The cast base of a robot arm has a small opening in its side, which needs a removable cover. All positions are from the opening's centre.

- The opening is 34 × 13 mm. A sunk ledge for a foam gasket surrounds it, out to 41 × 20 mm.
- Round the ledge the base is milled flat over 60 × 28 mm. The cover must bear on this metal, so that the gasket is squeezed by a set amount.
- Four M3 threads stand at the corners of a 46 × 14 mm rectangle.
- The only load is the gasket's push and an occasional knock.
- It must keep out dust and splashes (IP54) and match the white painted base.
- 500 a year.

The cover only has to stay flat between four screws, so a plain plate does the job. I cut it by laser from 5052-H32 sheet, which needs no tool at 500 a year, then tumble the edges and paint it.

It measures 56 × 23 mm, which laps the gasket's ledge by 7.5 mm at the ends and 1.5 mm along the sides. That rim lands on the milled face and stops the squeeze. It also stays inside the 60 × 28 mm flat.

At 2 mm thick it is stiff over a 13 mm opening. The four holes are 3.4 mm for M3 and keep at least 2.8 mm of metal to the edge. The corners have a 3 mm radius, so nothing sharp shows on the base.

The part in CadQuery (millimetres):

```python
"""Side plate."""

import cadquery as cq

SIDE_PLATE = (56, 23, 2)
SIDE_SCREWS = (46, 14)
CLEAR = {2.5: 2.9, 3: 3.4, 4: 4.5, 5: 5.5, 6: 6.6, 8: 9, 10: 11}

PLATE_CORNER = 3


def make_side_plate():
    length, width, thickness = SIDE_PLATE
    return (
        cq.Workplane("XY")
        .box(length, width, thickness, centered=(True, True, False))
        .edges("|Z")
        .fillet(PLATE_CORNER)
        .faces(">Z")
        .workplane(origin=(0, 0, thickness))
        .rarray(SIDE_SCREWS[0], SIDE_SCREWS[1], 2, 2)
        .hole(CLEAR[3])
    )


result = make_side_plate()
```
